We need the shaft that turns a robot's tool drive through a right angle inside the wrist. Measure along it from the point where its axis crosses the tool axis.

- Up to 25 mm must stay free for hoses.
- There it meshes 1:1 with a mitre wheel: 26 teeth, module 2.5.
- From 39.5 to 71 mm it runs in two tapered rollers of 20 mm bore, with a loose spacer between them. A 0.5 mm shim lies before the first, another after the second.
- From 71.5 to 85 mm it carries a hardened ring gear with a 17 mm hexagon bore. This and the bearings must be pulled up tight from the far end, over a 4 mm washer.

Peak torque is 90 N m, reversing, in grease. We need 1,500 a year.

Gear and shaft are one piece of 16MnCr5, because a separate gear would need its own joint in very little length. It is turned; the teeth and hexagon are milled, the bearing seat ground, and the teeth lapped with their mate.

The head has 26 teeth and starts at 25 mm. A 26 mm collar behind it backs the first shim. The 20 mm seat runs through both bearings. Twist is worst where the hexagon begins, at about 90,000 / (0.188 × 17³) = 97 MPa.

The hexagon engages over 13 mm. With pressure rising toward the corners, 90 N m gives about 160 MPa there, which hardened flats bear.

An M12 × 1 stub takes the nut that clamps ring, bearings and spacer against the collar. Case-hardening stops short of the thread, which would turn brittle. A 10.4 mm relief lets the thread run out.

CAD program (FreeCAD, mm):

```python
"""Cross shaft. z = 0 is the front of its head, 25 mm from the tool axis, and z runs away from that axis."""

import math
import FreeCAD as App
import Part
from FreeCAD import Vector

SLIP = 0.05
TIGHT = 0.01
LEAD = 0.5  # lead-in chamfers
SHIM = 0.5  # nominal; chosen at assembly, to set the mesh of each angle gear
NIP = 0.2  # a clamped bearing ring stands this proud of its seat
LAPPED = 0.01  # off the thickness of each tooth; shims set the mesh

ORIGIN, AXIS = Vector(0, 0, 0), Vector(0, 0, 1)


class Turned:
    """Steps from z = 0 up, outside and inside: (diameter, length), or (diameter, diameter, length) for a cone."""

    def __init__(self, outer, inner=()):
        self.outer = outer
        self.inner = inner


def polar(radius, angle):
    return radius * math.cos(math.radians(angle)), radius * math.sin(math.radians(angle))


def length_of(steps):
    return sum(step[-1] for step in steps)


TRUNNION = Turned([(72 - SLIP, 2.5), (98, 8), (68, 8), (60 + TIGHT, 13 - NIP)])
MITRE_MODULE, MITRE_COUNT, MITRE_FRONT, MITRE_ROOT, MITRE_TIP = 2.5, 26, 25, -2.7, 2.6
MITRE_HEAD = [(54.8, 68, 6), (68, 7.5)]
HEX_FLATS, HEX_LENGTH, STUB = 17, 13.7, [(10.4, 3), (12, 8)]
CROSS_SHAFT = Turned(MITRE_HEAD + [(26, 1 - SHIM), (20 + TIGHT, length_of(TRUNNION.outer) + SHIM), (19.4, HEX_LENGTH), *STUB], [(49, 5)])
HEX_END = length_of(CROSS_SHAFT.outer) - length_of(STUB)


def stepped(steps, side):
    """Points (radius, z) along turned steps; side is 1 outside and -1 inside. Edges that stand out are chamfered."""
    points, z = [], 0
    for k, (*ds, length) in enumerate(steps):
        r0, r1 = ds[0] / 2, ds[-1] / 2
        before = side * (r0 - steps[k - 1][-2] / 2) if k else LEAD
        after = side * (r1 - steps[k + 1][0] / 2) if k + 1 < len(steps) else LEAD
        a, b = (min(max(rise, 0), LEAD, length / 3) * (r0 == r1 > 0) for rise in (before, after))
        points += [(r0 - side * a, z), (r0, z + a), (r1, z + length - b), (r1 - side * b, z + length)]
        z += length
    return [p for p, q in zip(points, [None] + points) if q is None or math.dist(p, q) > 1e-6]


def turn(blank):
    """A turned blank."""
    rest = length_of(blank.outer) - length_of(blank.inner)
    inner = [*blank.inner, (0, rest)] if rest > 1e-6 else blank.inner
    points = [Vector(r, 0, z) for r, z in stepped(blank.outer, 1) + stepped(inner, -1)[::-1]]
    section = Part.Face(Part.makePolygon(points + points[:1]))
    return section.revolve(ORIGIN, AXIS, 360)


def tooth_angle(module, count, shift, radius, backlash=LAPPED):
    """Half the angle, in degrees, that an involute tooth of 20 degrees takes up at a radius."""
    pressure, pitch = math.radians(20), module * count / 2
    roll = math.acos(min(pitch * math.cos(pressure) / radius, 1))
    thick = module * (math.pi / 2 + 2 * shift * math.tan(pressure)) - backlash
    return math.degrees(thick / (2 * pitch) + math.tan(pressure) - pressure - math.tan(roll) + roll)


def mitre_flank(share):
    """A point on a flank of a mitre gear's tooth gap on +x, at a share of the way from root to tip, seen from the pitch cone's apex."""
    cone, count = MITRE_MODULE * MITRE_COUNT / math.sqrt(2), MITRE_COUNT * math.sqrt(2)
    radius = cone + MITRE_ROOT + share * (MITRE_TIP - MITRE_ROOT)
    out, across = polar(radius, 180 / count - tooth_angle(MITRE_MODULE, count, 0, radius))
    return Vector(out / math.sqrt(2), across, (2 * cone - out) / math.sqrt(2))


def spline(points):
    curve = Part.BSplineCurve()
    curve.interpolate(points)
    return curve.toShape()


def cut_mitre_teeth(blank):
    def section(scale):
        left, right = ([Vector(p.x, side * p.y, p.z) * scale for p in map(mitre_flank, (0, 0.15, 0.4, 0.7, 1))] for side in (1, -1))
        return Part.Wire([
            spline(left),
            Part.LineSegment(left[-1], right[-1]).toShape(),
            spline(right[::-1]),
            Part.LineSegment(right[0], left[0]).toShape(),
        ])

    gap = Part.makeLoft([section(0.7), section(1.2)], True, True)
    gap.translate(Vector(0, 0, -MITRE_FRONT))
    return blank.cut([gap.rotated(ORIGIN, AXIS, k * 360 / MITRE_COUNT) for k in range(MITRE_COUNT)])


# The seam of the turned faces lies in a tooth gap and on a flat of the hexagon, so that it splits no face
shaft = turn(CROSS_SHAFT).rotated(ORIGIN, AXIS, 2 * 360 / MITRE_COUNT)

hex_start = HEX_END - HEX_LENGTH
hex_radius = (HEX_FLATS / 2 + TIGHT) / math.cos(math.radians(30))
corners = [Vector(*polar(hex_radius, 60 * k), hex_start) for k in range(6)]
hexagon = Part.Face(Part.makePolygon(corners + corners[:1])).extrude(Vector(0, 0, HEX_LENGTH))
shaft = shaft.cut(Part.makeCylinder(HEX_FLATS, HEX_LENGTH, Vector(0, 0, hex_start)).cut(hexagon))

shaft = cut_mitre_teeth(shaft)

result = shaft
Part.show(result)
```
